Each of three hooks that hold a hatch shut swings on a pivot in a forked bracket. Design the pivot.

- Bracket: two stainless cheeks, 10 mm thick, 15.6 mm apart, reamed 12 mm. Datum: the outer face of one cheek; the other outer face is 35.6 mm away.
- Hook: stainless, 15 mm thick, bore 12 mm, swings about 50° by hand at every opening.
- Load: up to 3.1 kN across the pivot.
- The bracket's screw heads start 8.7 mm beside each cheek and reach to 9.7 mm from the pivot's axis. The pivot must pass over them when it is pulled out.
- It must come out for service without a press, and must not seize after months in damp salty air. Only oxygen-safe grease is allowed.
- Three a year.

A stainless pin in stainless bores could gall, so this one is phosphor bronze, turned and parted off from bar. Its diameter is 11.92 mm, 0.08 mm under the bores, so it turns freely and pulls out by hand.

The load is small for it. In double shear 3100 / (2 × 112) gives 14 MPa, and the hook bears on it with 3100 / (15 × 11.92) = 17 MPa.

A head of 16 × 3 mm stops it at one cheek. Just beyond the other, 35.9 mm from the head, a groove 10 mm in diameter and 1.25 mm wide takes a standard E-clip. The pin ends 4.8 mm past that cheek, with a small chamfer to find the bores. With its clip off, the pin pulls out over the screw heads, which the head's 8 mm radius clears by 1.7 mm.

The model, in FreeCAD:

```python
"""Hook pin."""

import FreeCAD as App
import Part
from FreeCAD import Vector

HOOK_PIN = 12
PIN_HEAD, PIN_GROOVE, PIN_CLIP_T = 16, 10, 1.2  # DIN 6799, 10
CLEVIS_CHEEK = 10
CLEVIS_SLOT = 15.6
CLEVIS_OUT = CLEVIS_SLOT / 2 + CLEVIS_CHEEK
HOOK_PLAY = 0.08
PIN_R, PIN_GROOVE_Z = (HOOK_PIN - HOOK_PLAY) / 2, 2 * CLEVIS_OUT + 0.3
PIN_OUTSIDE = [(PIN_R - 0.5, PIN_GROOVE_Z + 4.5), (PIN_R, PIN_GROOVE_Z + 4), (PIN_R, 0), (PIN_HEAD / 2, 0), (PIN_HEAD / 2, -3)]
PIN_GROOVE_W = PIN_CLIP_T + 0.05

groove = [
    (PIN_R, PIN_GROOVE_Z + PIN_GROOVE_W),
    (PIN_GROOVE / 2, PIN_GROOVE_Z + PIN_GROOVE_W),
    (PIN_GROOVE / 2, PIN_GROOVE_Z),
    (PIN_R, PIN_GROOVE_Z),
]
outline = [(0, -3), (0, PIN_OUTSIDE[0][1])] + PIN_OUTSIDE[:2] + groove + PIN_OUTSIDE[2:]
points = [Vector(r, 0, z) for r, z in outline]
profile = Part.Face(Part.makePolygon(points + points[:1]))
pin = profile.revolve(Vector(0, 0, 0), Vector(0, 0, 1), 360)

result = pin
Part.show(result)
```
